A chest plate is held on by a strap round the body. On each side, a short link joins the plate's wing to one half of a quick-release buckle. Two per harness, four a year.

Datum: the middle of the plate's bar; the link runs straight back from it.
- Plate's bar: 4 mm wide, bowed to the rear so that its back lies 8.5 mm behind the datum, beside a slot 38 × 3 mm.
- Buckle's bar: 3.2 mm wide, centred 64 mm behind the datum, beside a slot 26 × 3.5 mm.
- Pull: about 25 N when snug, 100 N if someone drags on the harness.
- Length is set elsewhere in the harness; this link doesn't adjust.
- It lies against clothing and flexes with every breath. It never has to come off the plate.

A link that only pulls, and has to follow the ribs, is best made of webbing. I take 25 mm webbing, 1.5 mm thick, which fits both slots. At 100 N it carries 100 / (25 × 1.5) = 2.7 MPa.

Each end passes round its bar and is sewn back on itself over a lap of 12 mm with bar tacks. A slide would add a part and could creep, and nothing here needs adjusting.

The two loops differ. The one at the plate has a longer straight neck, 7.5 mm against 2, because that bar is bowed to the rear and the lap has to start behind it. A laser cuts the webbing to length and seals the ends, so they don't fray.

The part in CadQuery (millimetres):

```python
"""Side strap."""

import math
import cadquery as cq

BOW_DEEP = 8.5
WEB_W, WEB_T = 25, 1.5
EYE_R, EYE_NECK, EYE_SLOPE, EYE_BEND_R, LAP, LAP_GAP = 3, 2, 35, 4, 12, 0.1  # three bar tacks a lap
SIDE_L = 64


def stations(start, steps):
    """The middle of the webbing at the start and after each step."""
    x, z, heading = start
    out = [start]
    for step in steps:
        turn, radius = step if isinstance(step, tuple) else (0, 0)
        chord = 2 * (radius + WEB_T / 2) * abs(math.sin(math.radians(turn / 2))) if turn else step
        way = math.radians(heading + turn / 2)
        x, z, heading = x + chord * math.cos(way), z + chord * math.sin(way), heading + turn
        out.append((x, z, heading))
    return out


def webbing(start, steps):
    points = stations(start, steps)
    right, left = [
        [
            (
                x - side * WEB_T / 2 * math.sin(math.radians(heading)),
                z + side * WEB_T / 2 * math.cos(math.radians(heading)),
            )
            for x, z, heading in points
        ]
        for side in (-1, 1)
    ]

    def trace(profile, ends, steps):
        for end, step in zip(ends, steps):
            if isinstance(step, tuple):
                profile = profile.tangentArcPoint(end, relative=False)
            else:
                profile = profile.lineTo(*end)
        return profile

    # out along one face, across the end and back along the other
    profile = trace(cq.Workplane("XZ").moveTo(*right[0]), right[1:], steps)
    profile = trace(profile.lineTo(*left[-1]), left[-2::-1], steps[::-1])
    return profile.close().extrude(WEB_W / 2, both=True)


def eye(neck=EYE_NECK):
    """The steps of a bar-tacked loop, from its lap to the end of the turn round the bar."""
    slope = math.radians(EYE_SLOPE)
    ramp = (2 * EYE_R - LAP_GAP - (2 * EYE_BEND_R + WEB_T) * (1 - math.cos(slope))) / math.sin(slope)
    return [LAP, (-EYE_SLOPE, EYE_BEND_R), ramp, (EYE_SLOPE, EYE_BEND_R), neck, (180, EYE_R)]


def from_eye(steps, neck=EYE_NECK):
    """A course that begins with a loop round the origin and leaves it along x."""
    x, z, _ = stations((0, 0, 180), eye(neck))[-1]
    return (-x, -z - EYE_R - WEB_T / 2, 180), eye(neck) + steps


SIDE = from_eye([SIDE_L] + eye()[::-1], neck=BOW_DEEP - 1)

result = webbing(*SIDE)
```
